A high-voltage supply needs a lid that closes its top and both sides and lifts off for service. Positions are from the middle of the case's front lower edge: x right, y back, z up.

1. It goes over a chassis 152.9 mm wide and 108.8 mm high, whose rear face is at y 273.
2. M3 screws enter the chassis from above at (±58, 266), and from each side at y 45 and 227, z 8.
3. The front panel, 161 x 112 mm, stands at y 0 and hides the cover's front end. Its two M3 screws at x ±58, z 104.5 need threads in the cover.
4. An M3 earth stud sits in the top at (7, 27).
5. The top's underside, at z 108.8, holds down a switch roller at (33.5, 265.6).
6. A plug pushed in at the rear loads the two top screws with 43 N forwards.
7. Room air, wiped dry. 300 a year.

The lid is a U of 1.2 mm DC01 steel, laser cut and folded, 156 mm wide, 110 high and 280 long. Inside it measures 153.6 mm, so it clears the chassis by 0.35 mm a side before the powder coat. The 43 N from the rear wall runs along the flat top, where it is a negligible load.

The panel's upper screws need something to pull on, so a third fold makes a lip 144 mm wide and 11 mm high at the front. A relief 2.5 mm wide and 4.5 mm deep at each end keeps its bend clear of the side bends. The lip's pressed nuts end only about 0.15 mm below the inside of the bend, so the press needs a relieved anvil.

Folded sides scatter, so the six holes for the chassis screws are 4 mm for M3, and a washer covers each. The earth stud takes a 3 mm hole.

The model, in build123d:

```python
"""Cover."""

from build123d import *

WIDTH, HEIGHT, DEPTH = 156, 110, 280
SHEET, BEND_R = 1.2, 1
PANEL_T = 2
WALL_Y = 273
LIP_W, LIP_H = 144, 11  # the cover's front flange
RELIEF_W, RELIEF_L = 2.5, 4.5
SCREW_X = 58
UPPER_Z = 104.5
TOP_SCREW_Y = 266
SIDE_SCREW_Y, SIDE_SCREW_Z = (45, 227), 8
COVER_STUD_AT = (7, 27)  # flush earth stud in the top
COVER_HOLE = 4  # wide for M3, to take up the scatter of the bends
CLINCH = {3: (4.2, 6.3, 1.5), 4: (5.4, 7.9, 2)}  # clinch nuts: hole, body, height
STUD_HOLE = 3
WASHER = {3: (3.2, 7, 0.5), 4: (4.3, 9, 0.8), 5: (5.3, 10, 1)}  # ISO 7089
SPRING = {3: (3.1, 5.6, 1), 4: (4.1, 7, 1.2), 5: (5.1, 8.8, 1.6)}  # DIN 7980
BRACKET_X, BRACKET_PITCH, BRACKET_Z = 32, 16.5, 75.5
INLET_AT = (-50, 77.5)
INLET_PITCH = 40
INLET_T = 2
EARTH_AT = (-63, 37)
BOARD_T, BOARD_Z = 1.6, 18
BOARD_TOP = BOARD_Z + BOARD_T
BOARD_SCREWS = [(x, y) for x in (17, 67) for y in (37, 140)] + [(x, 252) for x in (-42, -5, 34, 67)]
FOOT_PITCH = 30
FET_AT = (BRACKET_X, 15)
PSU_AT = (-38, 68.5)
PSU_PITCH = (44.5, 95.3)
PSU_Z = 10
PSU_SCREWS = [(PSU_AT[0] + i * PSU_PITCH[0] / 2, PSU_AT[1] + j * PSU_PITCH[1] / 2) for i in (-1, 1) for j in (-1, 1)]
BOX_AT = (-31, 179)
LUG_X = 37
LUG_Y = 35
LUG_T = 3
BOX_STUDS = [(BOX_AT[0] + i * LUG_X, BOX_AT[1] + j * LUG_Y) for i in (-1, 1) for j in (-1, 1)]
PILLAR_L = 50
PILLAR_STUDS = [(x, 103) for x in (-69, -2)]
ANCHOR_T = 1.5
CUT = Mode.SUBTRACT


def front(x, z):
    return Location((x, -PANEL_T, z), (90, 0, 0))


def rear(x, z):
    return Location((x, WALL_Y, z), (-90, 0, 180))


def behind(seat, thickness):
    """The far face of the sheet under a seat, looking the other way."""
    return seat * Location((0, 0, -thickness), (180, 0, 0))


def folded(points, t=SHEET, r=BEND_R):
    """Section of bent sheet along the corners of its middle line."""
    with BuildSketch() as section:
        with BuildLine():
            FilletPolyline(*points, radius=r + t / 2)
        trace(line_width=t)
    return section.sketch


SIDES = (-1, 1)
BRACKET_SCREWS = [(BRACKET_X + side * BRACKET_PITCH / 2, BRACKET_Z) for side in SIDES]
FOOT_SCREWS = [(BRACKET_X + side * FOOT_PITCH / 2, FET_AT[1]) for side in SIDES]
INLET_SCREWS = [(INLET_AT[0], INLET_AT[1] + side * INLET_PITCH / 2) for side in SIDES]
PILLAR_SEATS = [Pos(*at, SHEET + LUG_T) for at in BOX_STUDS] + [Pos(*at, SHEET) for at in PILLAR_STUDS]
SEATS = {  # M3 x 8 on a spring washer and a plain washer
    "top": [Pos(side * SCREW_X, TOP_SCREW_Y, HEIGHT) for side in SIDES],
    "left": [Location((-WIDTH / 2, y, SIDE_SCREW_Z), (0, -90, 0)) for y in SIDE_SCREW_Y],
    "right": [Location((WIDTH / 2, y, SIDE_SCREW_Z), (0, 90, 0)) for y in SIDE_SCREW_Y],
    "upper": [front(side * SCREW_X, UPPER_Z) for side in SIDES],
    "bracket": [front(*at) for at in BRACKET_SCREWS],
    "foot": [behind(Pos(*at, BOARD_Z), 0) for at in FOOT_SCREWS],
    "inlet": [rear(*at) * Pos(0, 0, INLET_T) for at in INLET_SCREWS],
    "earth": [rear(*EARTH_AT)],
    "board": [Pos(*at, BOARD_TOP) for at in BOARD_SCREWS],
    "converter": [Pos(*at, PSU_Z + BOARD_T) for at in PSU_SCREWS],
    "anchor": [seat * Pos(0, 0, WASHER[3][2] + SPRING[3][2] + PILLAR_L + ANCHOR_T) for seat in PILLAR_SEATS]}

side, top = (WIDTH - SHEET) / 2, HEIGHT - SHEET / 2
with BuildPart() as cover:
    with BuildSketch(Plane.XZ):
        add(folded([(-side, 0), (-side, top), (side, top), (side, 0)]))
    extrude(amount=-DEPTH)
    with BuildSketch(Plane.XY.offset(HEIGHT)):  # room for the lip between two reliefs
        Rectangle(LIP_W, 2 * RELIEF_L)
        with GridLocations(LIP_W + RELIEF_W, 0, 2, 1):
            SlotOverall(2 * RELIEF_L, RELIEF_W, rotation=90)
    extrude(amount=-SHEET, mode=CUT)
    with BuildSketch(Plane.YZ):
        add(folded([(SHEET / 2, HEIGHT - LIP_H), (SHEET / 2, top), (RELIEF_L, top)]))
    extrude(amount=LIP_W / 2, both=True)
    with Locations(*SEATS["top"], *SEATS["left"], *SEATS["right"]):
        Hole(COVER_HOLE / 2, SHEET)
    with Locations(*SEATS["upper"]):
        Hole(CLINCH[3][0] / 2, PANEL_T + SHEET)
    with Locations((*COVER_STUD_AT, HEIGHT)):
        Hole(STUD_HOLE / 2, SHEET)

result = cover.part
```
